- Insulates a live socket in a lid, fixes it there and lets it find its pin.
- Datum: the pin's seat, axis upright.
- Pin: 3.9 mm across, 4.2 mm at its spring, 22 mm tall; the hexagon at its foot is 3 mm high. Its position varies by a few tenths of a millimetre.
- Socket: brass, 6 mm across, 21.4 mm long, mouth at 10.4 mm, with a groove at 27 mm where its lead is soldered.
- Lead: 2.6 mm, PVC-insulated, leaves sideways at 27 mm.
- Lid: 9.4 mm hole through a 2.1 mm floor whose top is at 22 mm, in a round well 15.5 mm across.
- Withstands 500 V DC and salt mist. No 12 mm finger may touch the socket, and no buffer may creep in to it.
- Holds against the pull of the pin's spring, about 8 N.
- 16,000 a year.

A separate shell would leave a joint for buffer to follow. I mould TPU over the socket and its soldered lead instead, so that it fuses with the lead's PVC. TPU is also soft enough to tilt toward a pin that stands slightly off.

The head is 15 mm across, which leaves about 0.3 mm around it at the well's floor for that tilt. Below it, a 9.6 mm neck plugs the 9.4 mm hole. A barb 10.8 mm across snaps through and catches under the 2.1 mm floor. No screw or cement is needed, and the barb is soft enough to strip from the mould.

The shank goes on down to 3.4 mm, just above the pin's hexagon. The socket therefore lies 7 mm behind a 4.8 mm mouth, out of a finger's reach, with at least 1.5 mm of TPU around it. The mouth flares over its last millimetre to catch the pin's nose.

The model, in CadQuery:

```python
"""Socket cap."""

from math import radians, tan
import cadquery as cq

RIB_DRAFT = 0.6
SOCKET_D = 6
SOCKET_L = 21.4
SOLDER_D = 5.2
SOLDER_W = 1.5
SOCKET_Z, MOUTH_Z, MOUTH_D = 10.4, 3.4, 4.8  # the live socket lies 7 behind the mouth of its cap
SHANK_D = 9.6
SHANK_BARB = 0.6
WELL_Z, CAP_D, CAP_TOP, LEAD_Z = 22, 15, 34, 27
POCKET_WALL = 2.1
LINK_D = 2.6
TAIL = 5


def lean(angle, height):
    return height * tan(radians(angle))


def turned(points):
    """A half outline (r, z), revolved about z."""
    return cq.Workplane("XZ").polyline(points).close().revolve(360, (0, 0, 0), (0, 1, 0))


def socket_outline():
    r, middle = SOCKET_D / 2, LEAD_Z - SOCKET_Z
    low, high = middle - SOLDER_W / 2, middle + SOLDER_W / 2
    return [(r - 0.1, 0), (r, 0.1), (r, low), (SOLDER_D / 2, low), (SOLDER_D / 2, high), (r, high), (r, SOCKET_L), (0, SOCKET_L)]


def cap_insert():
    socket = turned([(0, 0), *socket_outline()]).translate((0, 0, SOCKET_Z))
    lead = cq.Workplane("XZ", origin=(0, 0, LEAD_Z)).circle(LINK_D / 2).extrude(-(CAP_D / 2 + TAIL))
    return socket.union(lead)


def cap(seat, top):
    """A head in the lid's well, and a barbed shank that shrouds the socket. Origin at the pin's seat."""
    r, shank, barb, mouth = CAP_D / 2, SHANK_D / 2, seat - POCKET_WALL, MOUTH_D / 2
    top_r = r - 0.3 * (top - LEAD_Z) / 15
    return (
        turned([
            (mouth + 1, MOUTH_Z), (shank - 0.4, MOUTH_Z), (shank - 0.1, barb - 3),
            (shank + SHANK_BARB, barb - 0.4), (shank + SHANK_BARB, barb), (shank, barb),
            (shank, seat), (r - lean(RIB_DRAFT, LEAD_Z - seat), seat), (r, LEAD_Z),
            (top_r, top), (0, top), (0, SOCKET_Z), (mouth, SOCKET_Z), (mouth + 0.06, MOUTH_Z + 1),
        ])
        .faces(">Z").edges().fillet(3)
        .cut(cap_insert())
    )


result = cap(WELL_Z, CAP_TOP)
```
